A pipette's head has to come off by hand for the autoclave. This nut holds it on, stays with the head through 121 °C steam, and lets the head swivel when tight.

Heights are from the nut's underside. The handle side has an M16 x 1 male thread from 4.42 to 12, where a flat plate stops the nut. The head's neck is 12 mm across, with a flange 14.7 mm across from 2.42 to 4.42 that must be pressed up against the thread's end face. An O-ring, 12 x 1.2 mm, goes under the flange and needs to be squeezed to 0.92 mm. Fingers don't reach the nut. They turn a collar with a 19.8 mm bore that surrounds it, and this collar must also slide down 6.5 mm freely. Ejecting tips pulls on the head with up to 50 N. Quantity: 20,000 a year.

The plate fixes where the nut stops, so the lip's height sets the O-ring's squeeze and no feel is needed when tightening. A 1.5 mm lip leaves exactly 0.92 mm under the flange. At 50 N the lip sees about 0.7 MPa in shear round its root.

The lip's bore is 12.3 mm, so the neck turns freely, and the recess above it is 14.9 mm for the flange. The thread runs from 3.5 to 11.2 mm.

Outside it is 19.4 mm, inside the collar's bore. Eight axial grooves, 2.6 mm wide, take ribs on the collar: they pass torque and still let it slide. They are 0.65 mm deep, which keeps about 1 mm of wall outside the thread. One land between grooves is flattened by 0.37 mm, so the gate's stub can't rub.

Glass-filled PP takes repeated steam and holds the thread's shape. It is moulded on an unscrewing core.

The part in build123d (millimetres):

```python
"""Union nut. Turned by the collar, it tightens on the handle side's plate; the O-ring on its lip then holds the neck's flange up on the male thread's end face."""

from math import radians, tan
from build123d import *

DRAFT = 0.6
GATE_ROOM = 0.5  # added to the play where a gate's vestige passes another piece
adapter_d = 12
union_d = 19.4
union_h = 12
union_lip = 1.5
union_thread = 16
union_thread_span = (3.5, 11.2)
splines, spline_start, spline_root, spline_w = 8, 22.5, 9.05, 2.6
swivel_d = 14.7


def lean(height):
    """What the draft adds to a diameter over this height."""
    return 2 * height * tan(radians(DRAFT))


def revolved(*corners, arc=360, mode=Mode.ADD):
    """Revolves an outline of (diameter, height) corners about Z; an arc of -180 is the front half."""
    with BuildSketch(Plane.XZ) as outline:
        Polygon(*[(d / 2, z) for d, z in corners], align=None)
    return revolve(outline.sketch, Axis.Z, arc, mode=mode)


def at_height(z):
    return Plane.XY.offset(z)


(low, high), bore = union_thread_span, swivel_d + 0.2
with BuildPart() as nut:
    revolved((adapter_d + 0.3, 0), (union_d - lean(union_h), 0), (union_d, union_h), (union_thread + 0.4, union_h), (union_thread, high), (union_thread, low),
             (bore, low), (bore, union_lip), (adapter_d + 0.3, union_lip))
    with BuildSketch(at_height(union_h)), PolarLocations(spline_root + 1, splines, spline_start):
        Rectangle(2, spline_w)
    extrude(amount=-union_h, taper=-DRAFT, mode=Mode.SUBTRACT)
    split(bisect_by=Plane.YZ.offset(union_d / 2 - GATE_ROOM).rotated((0, DRAFT, 0)), keep=Keep.BOTTOM)  # one spline is flat, for the gate

result = nut.part
```
